One spacer is to serve two places on a lifting arm, so that the store keeps a single part.

- Six hold side covers 18 mm away from the shoulder's plates. An M6 stud on the cover's back passes through each. At its root the stud has a flange 7.5 mm in diameter and 1 mm high, and the cover must still sit flat.
- Two hold a round handlebar 18 mm above the gripper plate, 90 mm apart. An M5 screw passes through each, and the bar has a small flat there.
- A person pushing 150 N down on one end of the bar presses about 400 N on the nearer spacer.
- Weight on the gripper counts against the payload.
- 320 a year.

Both places ask for the same 18 mm, so a plain sleeve does. It is turned from 6061-T6 bar, which is light and needs no coating indoors.

The bore follows from the cover's stud: its root flange measures 7.5 mm, so 8 mm lets the sleeve pass over it and bear on the cover itself. The M5 screw is loose in that bore. This does no harm, since the screw's clamping holds the handlebar and the sleeve only sets the distance.

An outside diameter of 14 mm leaves a 3 mm wall and 104 mm² of section. Under 400 N that is 4 MPa. Both ends have a 0.3 mm chamfer, which removes the burr and keeps the coated cover from being scratched.

The part in build123d (millimetres):

```python
"""Standoff."""

from build123d import *

HUB_Y = 65
CHEEK_T = 10
SHOULDER_OUT = HUB_Y + CHEEK_T
JOINT_COVER_Y = 93
STANDOFF = JOINT_COVER_Y - SHOULDER_OUT


def ring(d, bore, plane=Plane.XY):
    with BuildSketch(plane) as section:
        Circle(d / 2)
        if bore:
            Circle(bore / 2, mode=Mode.SUBTRACT)
    return section.sketch


d = 14
bore = 8
length = STANDOFF
lead = 0.3

with BuildPart() as piece:
    extrude(ring(d, bore), amount=length)
    if lead:
        chamfer(piece.edges().filter_by(GeomType.CIRCLE), lead)

result = piece.part
```
